- Job: the soft sealing ring of a gas regulator valve, shut against 241 bar.
- Datum: the ledge it lies on, an annulus from 6 to 11 mm diameter at the foot of an 11 mm pocket. The 6 mm valve bore continues below.
- From above: a flat metal nose, 10.3 across its face with a 2.5 throat, comes to rest at 1.5 mm and presses with 3 kN.
- From below: a poppet with a 90° cone and a 1.4 mm pin through the ring. It shuts with 123 N and opens by 0.5 mm.
- Open, the valve needs at least 2 mm² of flow area.
- Dry, very pure gas at -40 to 60 °C; no rubber or grease.
- Quantity: 4,000 a year, plus spares.

A tight shut-off without rubber calls for a firm, clean plastic. PCTFE creeps less than PTFE, and the ring is turned from rod.

The bore is 2.4 mm. At 0.5 mm lift the gap at the cone passes 2.4 mm², and the bore around the pin 3.0. A 2.0 mm bore would leave only 1.6 mm² around the pin.

The mouth opens at 100° to 3.4 mm, wider than the poppet's 90°, so the bore's edge seals first. After bedding by 0.08 mm the whole cone bears: 123 N / 4.55 mm² = 27 MPa, or up to 51 MPa if it then seals at the cone's outer edge.

The ring is 1.7 mm thick before fitting. The nose squeezes it to 1.5 mm over the ledge, 12%, while the unsupported middle stands 0.2 mm down into the valve bore. The 3 kN is more than the plastic would carry in the open, so it fills the 11 mm pocket and cannot spread. A bevel round the top leaves room for what the squeeze displaces, about 13 mm³. For this the ring is turned to 10.95 mm diameter, and its bevel takes up the top 0.6 mm and ends at a 7.6 mm face. The program draws the ring as squeezed, when only 3.5 mm³ of that room is left, so its outline must not be used for turning.

The part in build123d (millimetres):

```python
"""Seat. As set by the holder: squeezed over the body's ledge, which lies at z = 0, and tight in its pocket."""

from math import radians, tan
from build123d import *

POCKET_D = 11
VALVE_D = 6
SEAT_BORE, SEAT_MOUTH, SEAT_ANGLE = 2.4, 3.4, 100  # wider than the poppet's 90 degrees: the bore's edge seals, the cone bears once it has bedded 0.08
SEAT_H, SEAT_BAND, SEAT_TOP_D = 1.5, 1.2, 9.6  # the ring as squeezed
SQUEEZE = 0.2
SEAT_CONE = (SEAT_MOUTH - SEAT_BORE) / 2 / tan(radians(SEAT_ANGLE / 2))
ON_END = (Align.CENTER, Align.CENTER, Align.MIN)


def rod(d, low, high, mode=Mode.ADD):
    with Locations((0, 0, low)):
        Cylinder(d / 2, high - low, align=ON_END, mode=mode)


def turned(*corners, mode=Mode.ADD):
    """A solid of revolution through the corners (diameter, height), closed along the axis."""
    with BuildPart(mode=Mode.PRIVATE) as solid:
        with BuildSketch(Plane.XZ):
            Polygon((0, corners[0][1]), *[(d / 2, z) for d, z in corners], (0, corners[-1][1]), align=None)
        revolve(axis=Axis.Z)
    add(solid.part, mode=mode)


d = POCKET_D
underside = 0
band = SEAT_BAND
top_d = SEAT_TOP_D

with BuildPart() as seat:
    turned((d, underside), (d, band), (top_d, SEAT_H))
    rod(VALVE_D, -SQUEEZE, 0)
    turned((SEAT_MOUTH, -SQUEEZE), (SEAT_BORE, SEAT_CONE - SQUEEZE), (SEAT_BORE, SEAT_H), mode=Mode.SUBTRACT)

result = seat.part
```
